This is the rear half of the skin round a restaurant robot's base, 150 a year, which a technician takes off to reach the battery while the figure above stays in place. Seen from above, the base is a rounded square 539 mm wide with 150 mm corners, parted across its middle; the skin must stay between a rubber edge that ends 29 mm above the floor and a lidar that looks out from 152 mm up, and clear the wheel hoods, which run straight 233 mm to either side of the middle and whose end walls reach out to 246 mm, up to 147 mm above the floor. In each rear corner a lug bonded under the skin's top slides level onto the edge of a deck that lies 127 to 130 mm up. Each side has M3 threads 12 and 126 mm behind the parting line, 60 mm up, and the back carries two 20 mm switches 48 mm to either side of a 16 mm charging socket, all 74 mm up, with two flat 90 mm contact strips above them at 100 and 118 mm, each on M3 screws 68 mm apart; it meets shoes, mops and spilled drinks.

At 150 a year a large injection mould does not pay, so the cover is formed from ABS sheet to a 3 mm wall. Front and rear are formed as one shell and then parted, which makes their seam match.

The sides lean in by 2° so that the shell leaves its tool, and the top edge is rounded to 8 mm, across the flat at the back too. The rim is 30 mm above the floor, 1 mm over the rubber edge, and the top ends at 152 mm, under the lidar's view. A ledge turns inward at the top, stiffens the wall and carries the two lugs that hold the back of the cover. Beside the wheels it runs straight, 235 mm from the middle, 2 mm clear of the hoods, and passes 2 mm over their end walls.

All four fixing screws enter from the sides, countersunk, so the cover draws off level and nothing above has to move. The curved back has a flat about 147 mm wide, where switches, socket and contact strips seat squarely. A radius of 100 mm leads each end of the flat into the curve, so the round of the top edge runs on across it, 8 mm outside and 5 mm inside. A flat cut after the rounding would take up to 5 mm out of the round and leave a sharp edge along its top, with a sharp corner inside.

The model, in FreeCAD:

```python
"""Rear cover."""

import math

import FreeCAD as App
import Part
from FreeCAD import Vector

WALL = 3
SEAM = 0.5  # gap round covers
END_R, END_SWEEP, CORNER_R, CORNER_SWEEP, SIDE_R = 640, 13, 150, 67, 765
CORNER_X = (END_R - CORNER_R) * math.sin(math.radians(END_SWEEP))
CORNER_Y = (SIDE_R - CORNER_R) * math.cos(math.radians(END_SWEEP + CORNER_SWEEP))
PLAN_FRONT = CORNER_Y + END_R - (END_R - CORNER_R) * math.cos(math.radians(END_SWEEP))
PLAN_SIDE = CORNER_X + SIDE_R - (SIDE_R - CORNER_R) * math.sin(math.radians(END_SWEEP + CORNER_SWEEP))
COVER_Z = 30
SLOT_Z = 152
COVER_DRAFT, COVER_EDGE = 2, 8
COVER_LEDGE, LEDGE_X = 28, 235  # beside the wheels the ledge runs straight, close to their hoods
DOCK_LAND = 5  # depth of the flat at its back
DOCK_BLEND = 100  # radius that leads the flat into the curve
DOCK_HALF = math.sqrt((END_R - DOCK_BLEND) ** 2 - (END_R - DOCK_BLEND - DOCK_LAND) ** 2)  # half the flat's width
DOCK_SWEEP = math.degrees(math.asin(DOCK_HALF / (END_R - DOCK_BLEND)))
CLEAR = {3: 3.4, 4: 4.5, 5: 5.5, 6: 6.6, 8: 9}  # clearance holes, ISO 273
SINK = {3: 6.8, 4: 9.2}  # countersinks for ISO 10642 heads
PLATE_Z = 21
PLATE_T = 5
PLATE_TOP = PLATE_Z + PLATE_T
BRACKET_TURN = 9.5
BRACKET_SCREW = 34
SWITCH_AT, SOCKET_AT, FREEWHEEL_AT = ((x, 44) for x in (-48, 0, 48))
SWITCH_D, SOCKET_D, PANEL_PLAY = 20, 16, 0.25
STRIP_HEIGHTS = (70, 88)
STRIP_SCREWS = (-34, 34)
COVER_SPLICE_Z, COVER_SPLICE = 42, (36, 48)
FAR = 700

DRAFT = math.radians(COVER_DRAFT)
LEDGE_REACH = 45  # width of the top before the opening is cut
UP = Vector(0, 0, 1)

# Centres of the plan's arcs in the rear right quarter
END_C = Vector(0, PLAN_FRONT - END_R, 0)
CORNER_C = Vector(CORNER_X, CORNER_Y, 0)
SIDE_C = Vector(PLAN_SIDE - SIDE_R, 0, 0)
DOCK_C = Vector(DOCK_HALF, PLAN_FRONT - DOCK_LAND - DOCK_BLEND, 0)


def direction(angle):
    """The level unit vector at an angle from +x."""
    return Vector(math.cos(math.radians(angle)), math.sin(math.radians(angle)), 0)


def mirrored(shape):
    """The same shape on the left side."""
    return shape.mirror(Vector(0, 0, 0), Vector(1, 0, 0))


def arc(centre, radius, start, end):
    """A level arc between two angles."""
    return Part.Arc(*[centre + direction(a) * radius for a in (start, (start + end) / 2, end)]).toShape()


def wall_profile(inset=0):
    """Foot of the drafted wall, then three points on the round of its top edge, as (distance inward, z)."""
    top, r = SLOT_Z - inset, COVER_EDGE - inset
    middle = inset + (top - r - COVER_Z) * math.tan(DRAFT) + r / math.cos(DRAFT)
    angles = (DRAFT, (DRAFT + math.pi / 2) / 2, math.pi / 2)
    return [(inset, COVER_Z)] + [(middle - r * math.cos(a), top - r + r * math.sin(a)) for a in angles]


def wall_section(point, out):
    """The section of wall and top, upright at a point of the plan; out points outward."""
    o0, o1, o2, o3 = [point - out * s + UP * z for s, z in wall_profile()]
    i0, i1, i2, i3 = [point - out * s + UP * z for s, z in wall_profile(WALL)]
    end = point - out * LEDGE_REACH
    end_top, end_under = end + UP * SLOT_Z, end + UP * (SLOT_Z - WALL)
    return Part.Face(Part.Wire([
        Part.makeLine(o0, o1),
        Part.Arc(o1, o2, o3).toShape(),
        Part.makeLine(o3, end_top),
        Part.makeLine(end_top, end_under),
        Part.makeLine(end_under, i3),
        Part.Arc(i3, i2, i1).toShape(),
        Part.makeLine(i1, i0),
        Part.makeLine(i0, o0),
    ]))


def cover_body():
    """The rear walls and top of the base cover, with the flat at its back."""
    side_angle = 90 - END_SWEEP - CORNER_SWEEP
    right = []
    for centre, radius, start, end in (
        (DOCK_C, DOCK_BLEND, 90, 90 - DOCK_SWEEP),
        (END_C, END_R, 90 - DOCK_SWEEP, 90 - END_SWEEP),
        (CORNER_C, CORNER_R, 90 - END_SWEEP, side_angle),
        (SIDE_C, SIDE_R, side_angle, 0),
    ):
        out = direction(start)
        right.append(wall_section(centre + out * radius, out).revolve(centre, Vector(0, 0, -1), start - end))
    dock = wall_section(Vector(-DOCK_HALF, PLAN_FRONT - DOCK_LAND, 0), Vector(0, 1, 0)).extrude(Vector(2 * DOCK_HALF, 0, 0))
    return dock.multiFuse(right + [mirrored(s) for s in right]).removeSplitter()


def cover_opening():
    """The rear half of the opening in the top."""
    side_angle = 90 - END_SWEEP - CORNER_SWEEP
    right = [
        arc(CORNER_C, CORNER_R - COVER_LEDGE, 90 - END_SWEEP, side_angle),
        arc(SIDE_C, SIDE_R - COVER_LEDGE, side_angle, 0),
    ]
    x = PLAN_SIDE - COVER_LEDGE
    edges = [arc(END_C, END_R - COVER_LEDGE, 90 + END_SWEEP, 90 - END_SWEEP)] + right + [mirrored(e) for e in right]
    edges.append(Part.makeLine(Vector(x, 0, 0), Vector(-x, 0, 0)))
    face = Part.Face(Part.Wire(Part.sortEdges(edges)[0]))
    face.translate(UP * (SLOT_Z - 2 * WALL))
    opening = face.extrude(UP * 4 * WALL)
    opening = opening.common(Part.makeBox(2 * LEDGE_X, FAR, FAR, Vector(-LEDGE_X, -FAR / 2, 0)))
    corners = [e for e in opening.Edges if e.BoundBox.ZLength > WALL
               and abs(e.CenterOfMass.x) > LEDGE_X - 0.01 and e.CenterOfMass.y > 1]
    return opening.makeFillet(40, corners)


def side_land(turn, rise):
    """Point and outward normal on the right side, at an angle about its centre and a rise along its slope."""
    out = direction(turn)
    point = SIDE_C + out * (SIDE_R - rise * math.sin(DRAFT)) + UP * (COVER_Z + rise * math.cos(DRAFT))
    return point, out * math.cos(DRAFT) + UP * math.sin(DRAFT)


def peg(point, normal, d, z0, z1):
    """A cylinder on a normal, from z0 to z1."""
    return Part.makeCylinder(d / 2, z1 - z0, point + normal * z0, normal)


def countersunk(point, normal, d, head, depth):
    """The hole for a countersunk screw, sunk from a plane."""
    sink = (head - d) / 2
    cone = Part.makeCone(d / 2, head / 2 + 1, sink + 1, point - normal * sink, normal)
    return peg(point, normal, d, -depth, 0).fuse(cone)


BRACKET_LAND = side_land(BRACKET_TURN, BRACKET_SCREW + PLATE_TOP - COVER_Z)

seam_rise = COVER_SPLICE_Z + COVER_SPLICE[0] / 2 - COVER_Z
seam_turn = math.degrees(math.asin(COVER_SPLICE[1] / 4 / (SIDE_R - seam_rise * math.tan(DRAFT))))
SEAM_LAND = side_land(seam_turn, seam_rise / math.cos(DRAFT))

side_holes = [countersunk(point, normal, CLEAR[3], SINK[3], WALL + 1) for point, normal in (SEAM_LAND, BRACKET_LAND)]
side_holes += [mirrored(hole) for hole in side_holes]

dock_normal = Vector(0, math.cos(DRAFT), math.sin(DRAFT))
dock_holes = []
for d, places in (
    (SWITCH_D + PANEL_PLAY, (SWITCH_AT, FREEWHEEL_AT)),
    (SOCKET_D + PANEL_PLAY, (SOCKET_AT,)),
    (CLEAR[3], [(x, h) for h in STRIP_HEIGHTS for x in STRIP_SCREWS]),
):
    for x, h in places:
        point = Vector(-x, PLAN_FRONT - DOCK_LAND - h * math.sin(DRAFT), COVER_Z + h * math.cos(DRAFT))
        dock_holes.append(peg(point, dock_normal, d, -WALL - 1, 1))

# Each half draws off level once its four side screws are out, with the body in place.
cover = cover_body()
cover = cover.cut(Part.makeBox(2 * FAR, FAR, FAR, Vector(-FAR, SEAM / 2 - FAR, 0)))
cover = cover.cut(cover_opening())
for hole in side_holes + dock_holes:
    cover = cover.cut(hole)

result = cover.removeSplitter()
Part.show(result)
```
